Inside a robot's elbow, a toothed belt turns the hollow input shaft of a reducer. Design the pulley on that shaft.

Measure from the shaft's shoulder toward its free end.
1. The shaft is 78 mm across and 20 mm long, with a 72 mm bore that must stay open for cables. It has no keyway.
2. The belt is HTD 5M, 9 mm wide, and runs from 12.9 to 21.9 mm. It comes from a 26-tooth pulley 68.3 mm away, which has a flange only on the side away from the shoulder.
3. The reduction in the belt is 56 to 26.
4. The peak torque is 4.2 N m, reversing, at up to 2,000 rpm.
5. The reducer's case lies 1 mm behind the shoulder, and a fixed plate stands at 25 mm. Bracket legs leave a radius of 52 mm.

Yearly need: 300.

The ratio sets 56 teeth, with an outside diameter of 88 mm. Over a 78 mm shaft that leaves 2.7 mm of metal under the grooves. I choose 7075 for strength in so thin a rim and for low inertia. The body is turned and the grooves are milled.

The toothed part is 9.5 mm wide for the 9 mm belt. Toward the shoulder the body rises to a 94 mm hub, 3 mm above the teeth, which is the belt's flange on that side. The small pulley guards the other, so this one needs no second flange and the belt slides on from the free end.

The hub's 8 mm wall holds two M4 set screws at 90°. At the shaft's surface the peak is 4.2 / 0.039 = 108 N, little enough for them without a key. The pulley is 22 mm long, so it bears on all 20 mm of the shaft and stays 3 mm clear of the plate.

CAD program (build123d, mm):

```python
"""Roll pulley. z = 0 is its toothed end, 22 mm from the shaft's shoulder, and z runs toward that shoulder."""

import math
from typing import NamedTuple
from build123d import *

LEAD_IN = 0.5  # default chamfer; this pulley's edges have 0.3
COARSE = {3: 0.5, 4: 0.7, 5: 0.8, 6: 1, 8: 1.25, 10: 1.5, 12: 1.75}
WAVE_4 = {"flange_d": 154, "flange": 20, "body_d": 132, "back": 43, "nose": 17, "output_d": 112, "face": 21, "pilot_d": 78, "input_d": 82, "shaft_d": 78, "bore": 72, "output_bore": 69, "web": 4}
BELT_PITCH = 5
BELT_LAND = 0.57
GROOVE_WIDE = 3.2
GROOVE_DEEP = 2.3
PULLEY_FACE = 9.5
ROLL_TEETH = 56
ROLL_PULLEY_LONG = 22
ROLL_PULLEY_HUB_D = 94


def on_x(x, y=0, z=0, way=1):
    return Plane((x, y, z), (0, 1, 0), (way, 0, 0)).location


def up(height):
    return Pos(0, 0, height)


def turn(angle):
    return Rot(0, 0, angle)


def spaced(count, start=0):
    return [start + 360 * k / count for k in range(count)]


class Hole(NamedTuple):
    at: Location  # the mouth, with z out of the metal
    d: float
    depth: float
    kind: str = "drill"  # drill, blind (ends in the drill's point), spot (flat floor), tap (blind), tap through, ream, bore (milled), seat (H7)
    pitch: float = 0
    sink: float = 0  # diameter of its countersink

    @property
    def drilled(self):
        return self.depth + 2 * self.pitch if self.kind == "tap" else self.depth


ROLL_SET_SCREWS_AT = [turn(a) * on_x(WAVE_4["shaft_d"] / 2 + 8, 0, 16) for a in (0, 90)]


def outline(points):
    """The half section of a round piece about z, from (diameter, z) corners."""
    return Face(Wire.make_polygon([(d / 2, 0, z) for d, z in points]))


def broken(points, size=LEAD_IN):
    """The corners of a half section, listed anticlockwise, with each square outer edge chamfered."""
    out = []
    for a, b, c in zip([points[-1], *points], points, [*points[1:], points[0]]):
        before, after = (Vector((q[0] - p[0]) / 2, q[1] - p[1]) for p, q in ((a, b), (b, c)))
        step = min(size, 0.35 * before.length, 0.35 * after.length)
        u, v = before.normalized() * step, after.normalized() * step
        square = b[0] > 0 and u.cross(v).Z > 0.99 * step * step
        out += [(b[0] - 2 * u.X, b[1] - u.Y), (b[0] + 2 * v.X, b[1] + v.Y)] if square else [b]
    return out


def spun(points, at=Location()):
    return at * Solid.revolve(outline(points), 360, Axis.Z)


def stadium(long, wide):
    a, r = (long - wide) / 2, wide / 2
    return Face(Wire([Edge.make_line((-a, -r), (a, -r)), Edge.make_three_point_arc((a, -r), (a + r, 0), (a, r)), Edge.make_line((a, r), (-a, r)), Edge.make_three_point_arc((-a, r), (-a - r, 0), (-a, -r))]))


def prism(face, start, end, at=Location()):
    return at * Solid.extrude(up(start) * face, (0, 0, end - start))


def bored(holes):
    """The metal that these holes take away."""
    solids = []
    for h in holes:
        wide = h.sink or (h.d + 2 * LEAD_IN) * (h.kind == "seat")
        mouth = [(wide, 0), (h.d, (h.d - wide) / 2)] if wide else [(h.d, 0)]
        pilot = [(h.d - h.pitch, -h.depth), (h.d - h.pitch, -h.drilled)] if h.kind == "tap" else []
        solids.append(spun([(0, 0), *mouth, (h.d, -h.depth), *pilot, (0, -h.drilled - 0.3 * h.d * (h.kind == "blind"))], h.at))
    return solids


def pulley_d(teeth):
    return teeth * BELT_PITCH / math.pi - 2 * BELT_LAND


def grooves(teeth, start, end):
    groove = prism(stadium(2 * GROOVE_DEEP + 2, GROOVE_WIDE), start, end, Pos(pulley_d(teeth) / 2 + 1, 0, 0))
    return [turn(a) * groove for a in spaced(teeth)]


ROLL_PULLEY = broken([(WAVE_4["shaft_d"], 0), (pulley_d(ROLL_TEETH), 0), (pulley_d(ROLL_TEETH), PULLEY_FACE), (ROLL_PULLEY_HUB_D, PULLEY_FACE), (ROLL_PULLEY_HUB_D, ROLL_PULLEY_LONG), (WAVE_4["shaft_d"], ROLL_PULLEY_LONG)], 0.3)


def roll_pulley_holes():
    return [Hole(at, 4, 8.3, "tap through", COARSE[4]) for at in ROLL_SET_SCREWS_AT]


with BuildPart() as pulley:
    revolve(outline(ROLL_PULLEY), Axis.Z)
    add(grooves(ROLL_TEETH, 0, PULLEY_FACE) + bored(roll_pulley_holes()), mode=Mode.SUBTRACT)

result = pulley.part
```
